The operator raises and lowers a marking head by turning a nut on a threaded stud. You design the grip round that nut.

Heights are from the nut's shoulder, upwards:
- Nut: a brass hexagon 14 across flats, 0 to 8, with a round waist of 13 mm from 3 to 5. It is to be held for good, against turning and pulling out.
- Stud: M10, passes up through the grip and stands as high as 40.3 with the head raised.
- Arm: flat, 0.2 mm below the shoulder, with a round end of 13 mm radius. Fingers must get between it and the grip.

The full travel is 34.5 mm at 1 mm a turn, so it's a lot of turning, with oily hands. Someone may lean on it with 100 N. Make 2,000 a year.

Thirty-four turns with oily fingers call for a wide, fluted rim. I make it 52 mm across with twelve flutes, 2 mm deep. A 28 mm hub lifts the rim 17 mm off the arm, so fingers fit beneath. The whole grip is 35 mm high and ends below the raised stud.

Phenolic is pressed round the brass nut in the mould. It stands oil, and the hexagon and waist lock the nut without a further step. The hub leaves about 5.5 mm of material outside the nut's corners.

The mould parts at the rim's lower edge, and everything tapers 1.5 degrees from there. A ring-shaped hollow, 10 mm deep, rises into the rim from below. Without it the section from bore to rim would be a solid 20 mm, slow to cure. Above the nut the bore starts at 10.6 mm and widens upwards, clear of the stud and easy to draw off its pin.

The part in CadQuery (millimetres):

```python
"""Handwheel."""

import math
import cadquery as cq

FLUTES, DRAFT = 12, 1.5
WHEEL = dict(rim_d=52, rim_h=14, dome=4, hub_d=28, hub_h=17, flute_d=10, flute_deep=2)
WHEEL_BORE, WHEEL_HOLLOW_D, WHEEL_HOLLOW = 10.6, 40, 10
RING_H = 8
INSERT_AF, INSERT_WAIST, INSERT_GROOVE = 14, 13, 2


def section(*points):
    """Half the section of a turned piece, as (radius, z)."""
    return cq.Workplane("XZ").polyline(points).close()


def lean(height):
    return height * math.tan(math.radians(DRAFT))


def fluted_knob(rim_d, rim_h, dome, hub_d, hub_h, flute_d, flute_deep):
    """A domed, fluted rim on a hub, drafted both ways from the rim's lower edge."""
    edge, top, crown = rim_d / 2 - lean(rim_h), hub_h + rim_h + dome, rim_d / 6
    knob = (
        cq.Workplane("XZ")
        .moveTo(0, 0)
        .lineTo(0, top)
        .lineTo(crown, top)
        .tangentArcPoint((edge, top - dome), relative=False)
        .lineTo(rim_d / 2, hub_h)
        .lineTo(hub_d / 2, hub_h)
        .lineTo(hub_d / 2 - lean(hub_h), 0)
        .close()
        .revolve(360, (0, 0, 0), (0, 1, 0))
    )
    flute = cq.Solid.makeCone(flute_d / 2, flute_d / 2 + lean(rim_h + dome), rim_h + dome)
    flutes = (
        cq.Workplane("XY", origin=(0, 0, hub_h))
        .polarArray((rim_d + flute_d) / 2 - flute_deep, 180 / FLUTES, 360, FLUTES)
        .eachpoint(lambda loc: flute.moved(loc), True)
    )
    return knob.cut(flutes)


def insert_blank():
    groove = (
        cq.Workplane("XY", origin=(0, 0, RING_H / 2))
        .circle(INSERT_AF)
        .circle(INSERT_WAIST / 2)
        .extrude(INSERT_GROOVE / 2, both=True)
    )
    return cq.Workplane("XY").polygon(6, INSERT_AF / math.cos(math.pi / 6)).extrude(RING_H).cut(groove)


hub, rim, top = WHEEL["hub_d"] / 2, WHEEL["hub_h"], WHEEL["hub_h"] + WHEEL["rim_h"] + WHEEL["dome"]
bore = cq.Solid.makeCone(
    WHEEL_BORE / 2, WHEEL_BORE / 2 + lean(top - RING_H), top - RING_H, pnt=cq.Vector(0, 0, RING_H)
)
slope = lean(WHEEL_HOLLOW)
hollow = section(
    (hub, rim),
    (hub + slope, rim + WHEEL_HOLLOW),
    (WHEEL_HOLLOW_D / 2 - slope, rim + WHEEL_HOLLOW),
    (WHEEL_HOLLOW_D / 2, rim),
).revolve(360, (0, 0, 0), (0, 1, 0))

result = fluted_knob(**WHEEL).cut(insert_blank()).cut(cq.Workplane(obj=bore)).cut(hollow)
```
